Seventeen of these a year join the thin plates of one combat robot at right angles.

- Each sits inside a corner, against two plates. Plates are 3 mm thick, or 4 mm at the two uprights.
- One M4 × 10 screw comes through each plate. Measured from the corner, one screw axis is 11 mm up the first plate and the other is 12 mm along the second. Both lie in the same plane.
- The two screws must not meet.
- Worst load: 1,500 N on one screw, as if a single block held an upright when the robot falls on its back.
- The plates come off often for repair, so the threads must last.
- Cost matters, as the team makes them itself.

Bent brackets with loose nuts would need a spanner in each corner. A solid block with its own threads needs only a hex key from outside.

Each block is sawn from 6061 bar to 17 × 17 × 10 mm, drilled 3.3 mm through both ways and tapped M4. With two faces flat against the plates it cannot turn, so one screw each way is enough.

The holes cross inside the block. A 10 mm screw through a 3 mm plate enters 7 mm. The crossing hole starts more than 9 mm in, so the tips stay apart. Threads run 8.5 mm deep, which leaves 1.5 mm beyond the screw.

A load of 1,500 N on an M4 screw's 8.8 mm² is 171 MPa, well within a stainless screw. The screw holds in 7 mm of thread, or 6 mm behind an upright. That is at least one and a half diameters, which suits aluminium that is undone often.

The model, in CadQuery:

```python
"""Nut block. The wall lies on x = 0, the floor or lid on y = 0."""

import cadquery as cq

M4 = 4
M4_CORE = 3.3
BLOCK, BLOCK_WIDTH, BLOCK_THREAD = 17, 10, 8.5
BLOCK_IN, BLOCK_UP = 12, 11  # its screws, from the wall and from the floor or lid

block = (
    cq.Workplane("XY")
    .box(BLOCK, BLOCK, BLOCK_WIDTH, centered=(False, False, True))
    .faces("<X")
    .workplane(origin=(0, BLOCK_UP, 0))
    .cboreHole(M4_CORE, M4, BLOCK_THREAD)
    .faces("<Y")
    .workplane(origin=(BLOCK_IN, 0, 0))
    .cboreHole(M4_CORE, M4, BLOCK_THREAD)
)

result = block
```
